An emergency stop button has to stand at the front end of a tool rack, where an operator can hit it without looking.

Datum: centre of the button's box, on its back face. Heights are from there.

- The box is 110 wide and 64 high. Its 4 mm base has four M6 x 16 screws at (±43, ±18).
- The rack's rail ends behind it: a 50.8 square steel tube, centred below the button, from −60 down to −110.8, its open end 9.5 behind the datum. Dust must not get into it.
- There is nothing behind the button itself to fix it to.
- A hard slap is 500 N, straight at the button.
- Make 60 a year.

One flat plate can do both jobs: shut the tube and carry the button above it. I laser cut it from 9.53 mm S235, which fills the 9.5 mm between box and tube end, and weld it round the tube.

It is 110 wide, like the box, and 147.8 high, from the box's top edge to 5 mm below the tube. That lower margin leaves a ledge for the weld. The corners are rounded at 8 mm because people pass here.

The box screws have 12 mm left after its base, so they go through the full thickness of the tapped plate and no nuts are needed.

A 500 N slap acts 60 mm above the tube's top edge and makes 30 Nm. If only the 50.8 mm over the tube resisted, the stress would be 39 MPa, a sixth of S235's yield, and the plate would give 0.05 mm at the button, so the button feels solid.

CAD program (build123d, mm):

```python
"""Button plate. Closes the rack rail's front end, and carries a stop button"""

from build123d import *

UP = (0, 0, 1)
RIGHT = (1, 0, 0)
REAR = (0, 1, 0)


def pair(half, middle=0):
    return [middle - half, middle + half]


def grid(xs, ys, zs):
    xs, ys, zs = ([v] if isinstance(v, (int, float)) else v for v in (xs, ys, zs))
    return [(x, y, z) for y in ys for z in zs for x in xs]


RIB = 9.53
TUBE = 50.8
STOP_PLATE = (110, 64)
STOP_SCREWS = (43, 18)
RACK_BEAM_X = 70
RACK_RAIL_TOP, RACK_RAIL_Y = -175, (-1060, 660)
RACK_BUTTON = (RACK_BEAM_X, RACK_RAIL_Y[0] - RIB, -115)
CUT = Mode.SUBTRACT
PLANES = {"X": Plane.YZ, "Y": Plane.XZ, "Z": Plane.XY}
WAYS = {"X": RIGHT, "Y": REAR, "Z": UP}


def facing(way, spots, x=None):
    """A place on each spot, with its z along way."""
    return [Location(Plane(origin=spot, x_dir=x, z_dir=way)) for spot in spots]


def rods(way, d, length, spots=((0, 0, 0),), mode=Mode.ADD):
    with Locations(*facing(way, spots)):
        Cylinder(d / 2, length, align=(Align.CENTER, Align.CENTER, Align.MIN), mode=mode)


def drill(way, d, depth, spots=((0, 0, 0),)):
    rods(way, d, depth, spots, CUT)


def outline(corners):
    """A flat face through corners (u, v) or (u, v, radius)."""
    with BuildSketch(mode=Mode.PRIVATE) as sketch:
        with BuildLine():
            Polyline([c[:2] for c in corners], close=True)
        make_face()
        for u, v, radius in (c for c in corners if len(c) == 3):
            fillet(sketch.vertices().sort_by_distance((u, v, 0))[0], radius)
    return sketch.sketch


def raise_sketch(axis, sketch, span, mode=Mode.ADD):
    """Extrudes a sketch over span along axis. Its u and v are y z for X, x z for Y, x y for Z."""
    extrude(Pos(Vector(WAYS[axis]) * min(span)) * PLANES[axis].location * sketch, abs(span[1] - span[0]), dir=WAYS[axis], mode=mode)


def prism(axis, corners, span, mode=Mode.ADD):
    raise_sketch(axis, outline(corners), span, mode)


def oblong(u, v, radius=0):
    return [(a, b, radius) if radius else (a, b) for a, b in ((u[0], v[0]), (u[1], v[0]), (u[1], v[1]), (u[0], v[1]))]


def stop_screws(y=0):
    return grid(pair(STOP_SCREWS[0]), y, pair(STOP_SCREWS[1]))


with BuildPart() as part:
    prism("Y", oblong(pair(STOP_PLATE[0] / 2), (RACK_RAIL_TOP - TUBE - 5 - RACK_BUTTON[2], STOP_PLATE[1] / 2), 8), (0, RIB))
    drill(REAR, 6, RIB, stop_screws())

result = part.part
```
